- The face to which a robot's gripper is bolted. It also closes the tool end and carries a circuit board behind it.
- Datum: the tool face; depths run inward, angles from the pin hole.
- Tool side: ISO 9409-1-50-4-M6, with a Ø63 spigot 6.5 high, a Ø31.5 recess, four M6 on Ø50 and a Ø6 pin hole.
- Body side: a ring-shaped seat at depth 10.5, bore Ø74, outside Ø89.2, which six light windows, 24 wide at 0° and every 60°, cut into six lands. It has six M3 threads on Ø83 at 30° and every 60°, each starting 2 mm down, and a Ø3 dowel 2.2 proud on Ø82 at 38.5°.
- A light ring's foam seal, Ø89.4 to Ø93.8, is pressed at depth 9.8.
- The board hangs on three M3 studs, 5 long, on Ø50 at 30°, 150° and 270°.
- Load: 10 kg payload, 70 N m peak torque.
- IP54, 800 a year; the arm is Ø94.

The standard fixes the front, so the work lies in the 12.5 mm behind it. I turn the plate from 6061-T6 bar, then bore, ream and tap it on the mill, and anodise it dark.

A Ø73.96 pilot, 2 mm long, centres it in the body. The dowel enters a slot that is close across the flanks and free along the radius, so it doesn't fight the pilot.

The M6 drills stop 1.5 mm short of the back, which keeps the face tight. A common 118° point is itself 1.5 mm long and would break through, so I drill these holes short and finish them flat with a Ø5 end mill. The board's threads are blind too.

The flange is 4 mm thick. Its counterbores leave 1.7 mm under each button head and sealing washer, and the heads end just below the surface.

The dowel alone would press about 300 MPa into the aluminium at 70 N m, so friction must carry the torque. That takes about 1.9 kN in each M3 screw, which has to be proved by test.

The part in CadQuery (millimetres):

```python
"""Tool plate. z runs out toward the tool, with the tool face at 44.5 and the back at 32; the pin hole lies toward +x, and angles run counterclockwise as seen from the tool."""

import math
import cadquery as cq

TOOL_REACH = 113
EDGE = 0.5  # lead-in chamfer
SLIP = 0.04  # on the diameter of a spigot or pilot, H7/g6; a milled one is gauged before its last lap
KEY_PLAY = 0.02  # of a dowel in the notch or hole that it clocks
DOWEL_D = 3
PITCH = {3: 0.5, 6: 1.0}
CLEAR = {3: 3.4}
SMALL_D = 94  # barrel
SMALL_CENTRE = 58.5  # of the side port, along the barrel
SMALL_BAND = 10
SLOT_PLAY = 1
HEAD = TOOL_REACH - SMALL_CENTRE - SMALL_BAND
SPIGOT_D, SPIGOT, RECESS_D, RECESS = 63, 6.5, 31.5, 6.5
TOOL_CIRCLE, TOOL_THREAD, TOOL_THREAD_DEPTH, PIN_D, PIN_DEPTH = 50, 6, 8, 6, 6
RING_END = 34
RING_SEAT = 89.2
RING_GASKET = 0.7
HEAD_BORE = 74
HEAD_PILOT = 2
HEAD_DOWEL_CIRCLE, HEAD_DOWEL_ANGLE, HEAD_DOWEL_PROUD = 82, 38.5, 2.2  # the pilot centres the plate, and one dowel in a radial slot clocks it
HEAD_SLOT_CORNER = 1.4
HEAD_SCREW_CIRCLE, HEAD_SCREW_ANGLES = 83, range(30, 360, 60)
HEAD_SCREW_SEAT = (6.2, 35.7)  # counterbore and its floor
TOOL_BOARD_CIRCLE = 50
TOOL_BOARD_ANGLES = (30, 150, 270)
TOOL_BOARD_THREAD = 7


def level(z):
    return cq.Workplane("XY", origin=(0, 0, z))


def around(circle, angles):
    return [(circle / 2 * math.cos(math.radians(a)), circle / 2 * math.sin(math.radians(a))) for a in angles]


def evenly(count):
    return [(k + 0.5) * 360 / count for k in range(count)]


def head_slot():
    """The dowel's slot in the tool plate: close at its flanks, and free along the radius."""
    return (
        level(RING_END)
        .center(HEAD_DOWEL_CIRCLE / 2, 0)
        .box(DOWEL_D + SLOT_PLAY, DOWEL_D + KEY_PLAY, HEAD_DOWEL_PROUD + 0.2, centered=(True, True, False))
        .edges("|Z").fillet(HEAD_SLOT_CORNER)
        .rotate((0, 0, 0), (0, 0, 1), HEAD_DOWEL_ANGLE)
    )


def make_tool_plate():
    back, face = RING_END - HEAD_PILOT, HEAD - SPIGOT
    pilot = level(back).circle((HEAD_BORE - SLIP) / 2).extrude(HEAD_PILOT).faces("<Z").edges().chamfer(EDGE)
    seat = level(RING_END).circle(RING_SEAT / 2).extrude(RING_GASKET)
    flange = (
        level(RING_END + RING_GASKET)
        .circle(SMALL_D / 2).extrude(face - RING_END - RING_GASKET)
        .faces(">Z").edges().chamfer(1)
    )
    spigot = level(face).circle(SPIGOT_D / 2).extrude(SPIGOT)
    recess = level(HEAD).circle(RECESS_D / 2).extrude(-RECESS)
    plate = pilot.union(seat).union(flange).union(spigot).cut(recess).faces(">Z").edges().chamfer(1)

    # threads and pin hole for the tool, and the head's screws
    plate = (
        plate.copyWorkplane(level(HEAD))
        .pushPoints(around(TOOL_CIRCLE, evenly(4)))
        .cboreHole(TOOL_THREAD - PITCH[TOOL_THREAD], TOOL_THREAD, TOOL_THREAD_DEPTH, TOOL_THREAD_DEPTH + 3 * PITCH[TOOL_THREAD])
        .copyWorkplane(level(HEAD))
        .pushPoints([(TOOL_CIRCLE / 2, 0)])
        .cboreHole(PIN_D - 0.2, PIN_D, PIN_DEPTH, PIN_DEPTH + 0.8)
        .copyWorkplane(level(HEAD))
        .pushPoints(around(HEAD_SCREW_CIRCLE, HEAD_SCREW_ANGLES))
        .cboreHole(CLEAR[3], HEAD_SCREW_SEAT[0], HEAD - HEAD_SCREW_SEAT[1])
    )

    # threads for the board, from the back, each with its drill three pitches deeper
    board = level(back).pushPoints(around(TOOL_BOARD_CIRCLE, TOOL_BOARD_ANGLES))
    threads = board.circle(3 / 2).extrude(TOOL_BOARD_THREAD)
    drills = board.circle((3 - PITCH[3]) / 2).extrude(TOOL_BOARD_THREAD + 3 * PITCH[3])
    return plate.cut(threads).cut(drills).cut(head_slot())


result = make_tool_plate()
```
